Two covers close the sides and part of the top of a cleanroom slide, and a steel strip closes the slot between them. Measure from the slide's centreline and the base's underside.

- Base: 667 long; a rebate at height 16, 2.5 deep, takes the cover flush at 50; M3 threads at height 22, at 90 and 270 each way from mid-length.
- Strip: 70 wide, 0.15 thick, underside at 59.5, held down by 5 x 1.5 magnet strips.
- Inside, the carriage runs with a neck 54 wide, wings out to 46 at height 44, and screw heads up to 47.
- Above, the carriage's underside passes at 61.
- End plates: one M4 screw at each end, at 43 out, height 53.
- Load: handling only.
- Make 600 a year, for either side.

A constant section 667 mm long calls for extrusion, and 600 a year carry the die. The section is mirrored by turning the cover end for end, and its holes are symmetrical about mid-length, so one piece serves both sides.

The wall is 2.5 mm, enough to sink an M3 head and to fill the base's rebate. At the top, a lip reaches in to 28 mm and leaves 1 mm beside the carriage's neck. The strip overlaps it by 7 mm. The lip is 3.5 mm thick, and 2 mm remain under the magnet's groove. The strip lies in a recess 0.5 mm below the cover's top, which itself stays 1 mm under the carriage.

The end screws need metal where the wall is thin, so a round port runs along the top corner and is tapped M4 at both ends. It ends at height 48.8, above the screw heads. A 1.7 mm slit opens it to the inside, which keeps the section free of closed chambers and the die simple.

CAD program (build123d, mm):

```python
"""Side cover."""

from build123d import *

LENGTH = 667  # base and side covers
WIDTH = 100
HALF = WIDTH / 2
BODY_H = 60
BODY_R = 6  # top corners of the body
G38 = 16.66  # G3/8, ISO 228
TAP_DRILL = {3: 2.5, 4: 3.3, 5: 4.2, G38: 15.25}
CLEAR = {3: 3.4, 4: 4.5, 5: 5.5}
CSINK = {3: 6.8, 4: 9}
LAP_Z, SIDE_WALL = 16, 2.5  # rebate for the side covers
DIE_R = 0.4  # least corner of an extrusion
PORT_THREAD = 13
COVER_GAP = 0.2
SLOT_Y = 28  # half the slot that the carriage runs in
RECESS_Y, STRIP_Z = 36, 59.5
LIP_Z = 56
MAGNET_Y, MAGNET_W, MAGNET_T, MAGNET_PLAY = 32, 5, 1.5, 0.1
COVER_PORT, COVER_PORT_R, COVER_PORT_SLIT = (43, 53), 4.2, 1.7
SIDE_SCREW_Z = 22
SIDE_SCREW_PITCH = 180
SIDE_SCREW_X = [(k - 1.5) * SIDE_SCREW_PITCH for k in range(4)]  # from the middle
AHEAD = (1, 0, 0)
BACK = (-1, 0, 0)
LEFT = (0, 1, 0)


def facing(way, point):
    """A place whose z points that way: out of the face that a hole or screw goes into."""
    return Location(Plane(origin=point, x_dir=LEFT if way[0] else AHEAD, z_dir=way))


def on_x(x, way, places):
    return [facing(way, (x, y, z)) for y, z in places]


def on_y(y, way, places):
    return [facing(way, (x, y, z)) for x, z in places]


def rounded(corners):
    """A sketch through corners (u, v) or (u, v, radius)."""
    with BuildSketch() as sketch:
        Polygon(*[c[:2] for c in corners], align=None)
        for radius in sorted({c[2] for c in corners if len(c) > 2 and c[2]}):
            fillet([sketch.vertices().sort_by_distance((*c[:2], 0))[0] for c in corners if c[2:] == (radius,)], radius)
    return sketch.sketch


def turned(profile):
    """A solid of revolution about z through (diameter, z)."""
    with BuildPart() as solid:
        with BuildSketch(Plane.XZ):
            Polygon(*[(d / 2, z) for d, z in profile], align=None)
        revolve(axis=Axis.Z)
    return solid.part


def bored(d, depth, lead=0):
    """A plain hole, with a lead-in at its mouth."""
    mouth = [(d + 2 * lead, 0), (d, -lead)] if lead else [(d, 0)]
    return turned([(0, 0), *mouth, (d, -depth), (0, -depth)])


def countersunk(size, depth, hole=None):
    hole = hole or CLEAR[size]
    return bored(hole, depth, (CSINK[size] - hole) / 2)


def cut(tool, places):
    with Locations(*places):
        add(tool, mode=Mode.SUBTRACT)


def side_cover_section():
    r, inner, foot = DIE_R, HALF - SIDE_WALL, LAP_Z + COVER_GAP
    y0, y1 = MAGNET_Y - MAGNET_W / 2 - MAGNET_PLAY, MAGNET_Y + MAGNET_W / 2 + MAGNET_PLAY
    port_y, port_z = COVER_PORT
    with BuildSketch() as section:
        add(rounded([(inner, foot, r), (HALF, foot, r), (HALF, BODY_H, BODY_R), (RECESS_Y, BODY_H), (RECESS_Y, STRIP_Z), (y1, STRIP_Z),
                     (y1, STRIP_Z - MAGNET_T), (y0, STRIP_Z - MAGNET_T), (y0, STRIP_Z), (SLOT_Y, STRIP_Z, r), (SLOT_Y, LIP_Z, r),
                     (port_y - COVER_PORT_R, LIP_Z, 1), (port_y - COVER_PORT_R, port_z - COVER_PORT_R, COVER_PORT_R), (inner, port_z - COVER_PORT_R, 1)]))
        with Locations(COVER_PORT):  # open screw port
            Circle(TAP_DRILL[4] / 2, mode=Mode.SUBTRACT)
            Rectangle(COVER_PORT_R + 1, COVER_PORT_SLIT, rotation=45, align=(Align.MAX, Align.CENTER), mode=Mode.SUBTRACT)
    return section.sketch


with BuildPart() as cover:
    with BuildSketch(Plane.YZ):
        add(side_cover_section())
    extrude(amount=LENGTH / 2, both=True)
    cut(bored(4, PORT_THREAD), on_x(-LENGTH / 2, BACK, [COVER_PORT]) + on_x(LENGTH / 2, AHEAD, [COVER_PORT]))
    cut(countersunk(3, SIDE_WALL), on_y(HALF, LEFT, [(x, SIDE_SCREW_Z) for x in SIDE_SCREW_X]))

result = cover.part
```
